A survey boat's flush hatch needs something to land on and seal against. Deck and hatch are both 1.3 mm skins. With y forward from the transom and z up from the hull joint, the hatch runs from y 114 to 392, 155 mm wide aft and 164 forward, with 10 mm corners and a 0.5 mm gap round it. The deck's centreline is at z 25 aft and z 34 amidships, and the sides are 2 to 3 mm lower.

The seal is adhesive foam, 8 x 1.5 mm. Four upright M3 x 25 hexagon bolts (heads 5.5 mm across flats, 2 high) serve as studs at x ±72.5, y 157 and x ±75.5, y 330, under finger nuts. Nobody can reach their heads while the hatch is on. Between the studs so thin a hatch can lift off the foam, and there vinyl tape over the gap does the sealing. A sensor pod hangs on the starboard studs. If it snags, one stud takes 20 N sideways, 2.6 mm above the skin. A switch, 20 x 5 x 4 mm, sits underneath at x -79, y 290. Salt spray; three a year.

The piece has to follow a doubly curved deck, which powder-printed nylon does without a tool.

It is a ring that laps 6.5 mm under the deck, the outer 5.5 mm of it for glue, and reaches 8 mm in under the hatch. It is 2.7 mm thick under the deck. Under the hatch its top steps down 0.9 mm, which leaves the foam 1.1 mm with the hatch flush, a squeeze of 27%. A 6 mm collar at each stud stops a tightened nut from crushing the foam beyond 40%.

Below each stud a boss has a hexagonal pocket, 5.7 mm across flats, that keeps the bolt from turning. The pocket is open below, so the bolt is glued in, or it would drop into the hull when its nut comes off. The bolt is gripped over 5.5 mm. With 20 N acting 4.1 mm above the collar, the peak bearing pressure is 20/(3 x 5.5) + 6 x 137/(3 x 5.5²) = about 10 MPa, which PA12 bears easily.

The port run is 15 mm wide, enough for the switch underneath.

The model, in CadQuery:

```python
"""Hatch frame. Bonded under the edge of the opening: the hatch's ledge. At each stud a boss, and a collar that keeps the gasket from being crushed."""

import math
import cadquery as cq

WALL = 1.3
BEDDING = 0.2
LENGTH = 720
LINES = [  # y, half beam, deck height, keel depth
    (-6, 59, 11, 48), (0, 64, 12, 48), (18, 77, 14, 48), (38, 87, 16, 48), (62, 94, 19, 48), (100, 98.5, 23.5, 48),
    (160, 100, 29.5, 48), (250, 100, 34, 48), (330, 99, 34, 48), (400, 97.5, 31, 47), (490, 94.5, 27, 42),
    (585, 89.5, 21.5, 32), (635, 85, 18.5, 24), (670, 77, 16, 17), (700, 65, 13, 11), (LENGTH, 54, 10, 7)]
SHOULDER, CROWN = (6, 0.33), 0.1  # the deck's rounded side is so wide, and so much of its height more; its camber as a part of its height
HATCH_Y = (114, 392)
HATCH_HALF = (77.5, 82)
HATCH_R = 10
LEDGE = 8
FRAME_LAP = 7
FRAME_T = 2.9
GASKET_T = 1.1
STOP_D = 6
STUDS = [(72.5, 157), (75.5, 330)]
STUD_SUNK = 7
SIDES = (-1, 1)


def faired(rows, y):
    """The row at y, on a curve that passes through the given rows and never overshoots them."""
    rates = [[(v - u) / (b[0] - a[0]) for u, v in zip(a, b)] for a, b in zip(rows, rows[1:])]
    slopes = [rates[0], *([2 * p * q / (p + q) if p * q > 0 else 0 for p, q in zip(a, b)] for a, b in zip(rates, rates[1:])), rates[-1]]
    k = max([0] + [i for i, r in enumerate(rows[:-1]) if r[0] <= y])
    h = rows[k + 1][0] - rows[k][0]
    t = (y - rows[k][0]) / h
    return [(1 + 2 * t) * (1 - t) ** 2 * a + t * (1 - t) ** 2 * h * p + t * t * (3 - 2 * t) * b + t * t * (t - 1) * h * q
            for a, b, p, q in zip(rows[k], rows[k + 1], slopes[k], slopes[k + 1])]


def lines_at(y, inset=0):
    """Half beam, deck height and keel depth at y, of the skin or of a surface that lies inset under it."""
    here, ahead = faired(LINES, y), faired(LINES, y + 1)
    return [a - inset * math.hypot(1, b - a) for a, b in zip(here[1:], ahead[1:])]


def stations(first, last, count):
    return [first + (last - first) * k / count for k in range(count + 1)]


def shoulder_at(y):
    return SHOULDER[0] + SHOULDER[1] * lines_at(y)[1]


def deck_z(x, y):
    half, high, _ = lines_at(y)
    return high * (1 - CROWN * (x / (half - shoulder_at(y))) ** 2)


def deck_section(y, inset):
    half, high, _ = lines_at(y, inset)
    sag, edge = CROWN * lines_at(y)[1], half - shoulder_at(y) + inset
    foot, knee = cq.Vector(half, y, 0), cq.Vector(edge, y, high - sag)
    down, out = cq.Vector(0.12, 0, -1), cq.Vector(1, 0, -2 * sag / edge)
    starboard = [foot + down * 3, foot - down * (0.55 * knee.z), knee + out * (0.62 * (half - edge)), knee]
    port = [cq.Vector(-p.x, p.y, p.z) for p in reversed(starboard)]
    return cq.Wire.assembleEdges([
        cq.Edge.makeBezier(starboard),
        cq.Edge.makeBezier([knee, cq.Vector(0, y, high + sag), port[0]]),
        cq.Edge.makeBezier(port),
        cq.Edge.makeLine(port[-1], starboard[0]),
    ])


def lofted(section, inset):
    return cq.Solid.makeLoft([section(y, inset) for y in stations(LINES[0][0], LENGTH - inset, 44)])


def hatch_corners(grow):
    (aft, fore), (a, f) = HATCH_Y, HATCH_HALF
    return [(a + grow, aft - grow), (f + grow, fore + grow), (-f - grow, fore + grow), (-a - grow, aft - grow)]


def hatch_column(grow=0):
    """The hatch's outline carried up through the boat."""
    return (
        cq.Workplane("XY", origin=(0, 0, -60))
        .polyline(hatch_corners(grow)).close()
        .extrude(140)
        .edges("|Z").fillet(max(HATCH_R + grow, 5))
    )


def stud_places():
    return [(side * x, y) for side in SIDES for x, y in STUDS]


def stud_columns(radius):
    return cq.Workplane("XY", origin=(0, 0, -60)).pushPoints(stud_places()).circle(radius).extrude(140)


def ledge_column(grow):
    """From the hatch's edge, or beyond it, in to the opening, with a pad at each stud."""
    return hatch_column(grow).cut(hatch_column(-LEDGE)).union(stud_columns(4.8))


def hexagon(plane, flats, high):
    return plane.polygon(6, flats / math.cos(math.pi / 6)).extrude(high)


recess = (
    hatch_column(1.5)
    .cut(stud_columns(STOP_D / 2))
    .cut(lofted(deck_section, WALL + GASKET_T))
)
frame = (
    ledge_column(FRAME_LAP)
    .intersect(lofted(deck_section, WALL + BEDDING))
    .cut(lofted(deck_section, WALL + FRAME_T))
    .cut(recess)
)
for x, y in stud_places():
    seat = cq.Workplane("XY", origin=(x, y, deck_z(x, y) - STUD_SUNK - 2))
    frame = (
        frame
        .union(seat.circle(4.6).extrude(STUD_SUNK - 1))
        .cut(seat.circle(1.6).extrude(12))
        .cut(hexagon(seat, 5.7, 2))
    )

result = frame
```
